- Job: the middle shell of a small servo motor. It holds the stator's iron stack, joins the two end bells and passes about 40 W of heat to the front bell and the air.
- Datum: rear end face, z forward. The bells' joint faces lie at z = 0 and z = 69.5 mm.
- Iron stack: 35.96 mm across, 50.4 mm long, entering from the rear; its front face must stop at z = 60.
- Bell spigots, 2 mm long: 35.98 mm at the rear, 35.48 mm at the front.
- Each bell brings four M2 screws, reaching 5.45 mm in, on a 20 mm radius at 57°, 147°, 237° and 327°, and a 2 mm pin, 3.5 mm in, at 33°. Angles are seen from that end.
- M3 machine screws with 5.5 mm heads sit behind the front bell on a 33 mm square and go in from the side.
- Torque: 1.0 N m. Room: 45 mm square.
- 1,200 a year.

The section is the same from end to end, so I extrude it in 6063-T6, saw it, and machine only the ends, bores and holes. It is 39.6 mm across.

The 36 mm bore runs 60 mm in from the rear and leaves 0.04 mm for glue round the stack. Ahead of it the bore is 35.5 mm, and that 0.25 mm step stops the stack.

Five ribs on each face add surface for cooling. The grooves between them leave a wall of about 1.1 mm at the thinnest. The M2 holes lie in the roots of the outer ribs, where they keep about 1 mm of metal all round; they are drilled 9 mm deep.

The corners are cut back to 12.9 mm from the axis, with a 3.6 mm radius about each machine screw. That clears a 5.5 mm head by 0.85 mm and lets it in from the side. Both bore mouths have 0.3 mm lead-ins for the spigots.

The part in build123d (millimetres):

```python
"""Body. Rear end on z = 0."""

import math
from build123d import *

BODY_LENGTH = 69.5
LEAD_IN = 0.3
BOLT_SQUARE = 33
BODY_ACROSS, RIB_EDGE = 39.6, 0.3
CORNER_RECESS_R = 3.6
INNER_GROOVE_AT, INNER_GROOVE_WIDE, INNER_GROOVE_DEEP = 3.05, 2.6, 0.9
OUTER_GROOVE_AT, OUTER_GROOVE_WIDE = 7.8, 4.4
STACK_BORE, STACK_BORE_DEEP, FRONT_BORE = 36, 60, 35.5
TIE_RADIUS, TIE_ANGLE, DOWEL_ANGLE = 20, 57, 33  # in the roots of the outer ribs
TIE_THREAD = 2
TIE_DRILLED = 9
DOWEL_D = 2
DOWEL_SEAT_DEEP = 4.5
ON_BASE = (Align.CENTER, Align.CENTER, Align.MIN)


def polar(radius, angle):
    return radius * math.cos(math.radians(angle)), radius * math.sin(math.radians(angle))


def rims(part, diameter, z):
    """The round edges of that diameter at height z."""
    return [e for e in part.edges().filter_by(GeomType.CIRCLE) if abs(2 * e.radius - diameter) < 1e-3 and abs(e.arc_center.Z - z) < 1e-3]


def body_outline():
    with BuildSketch() as outline:
        Rectangle(BODY_ACROSS, BODY_ACROSS)
        recess = 4 * CORNER_RECESS_R
        with GridLocations(BOLT_SQUARE + recess / 2, BOLT_SQUARE + recess / 2, 2, 2):
            RectangleRounded(recess, recess, CORNER_RECESS_R, mode=Mode.SUBTRACT)
        with PolarLocations(BODY_ACROSS / 2, 4):
            with Locations((0, INNER_GROOVE_AT), (0, -INNER_GROOVE_AT)):
                SlotOverall(INNER_GROOVE_WIDE, 2 * INNER_GROOVE_DEEP, rotation=90, mode=Mode.SUBTRACT)
            with Locations((0, OUTER_GROOVE_AT), (0, -OUTER_GROOVE_AT)):
                Circle(OUTER_GROOVE_WIDE / 2, mode=Mode.SUBTRACT)
        fillet([v for v in outline.vertices() if max(abs(v.X), abs(v.Y)) > BODY_ACROSS / 2 - 1e-3], RIB_EDGE)
    return outline.sketch


with BuildPart() as body:
    extrude(body_outline(), amount=BODY_LENGTH)
    Cylinder(FRONT_BORE / 2, BODY_LENGTH, align=ON_BASE, mode=Mode.SUBTRACT)
    Cylinder(STACK_BORE / 2, STACK_BORE_DEEP, align=ON_BASE, mode=Mode.SUBTRACT)
    chamfer(rims(body, STACK_BORE, 0) + rims(body, FRONT_BORE, BODY_LENGTH), LEAD_IN)
    for end in (Plane((0, 0, 0), (-1, 0, 0), (0, 0, -1)), Plane.XY.offset(BODY_LENGTH)):
        with Locations(end):
            with PolarLocations(TIE_RADIUS, 4, TIE_ANGLE):
                Hole(TIE_THREAD / 2, TIE_DRILLED)
            with Locations(polar(TIE_RADIUS, DOWEL_ANGLE)):
                Hole(DOWEL_D / 2, DOWEL_SEAT_DEEP)

result = body.part
```
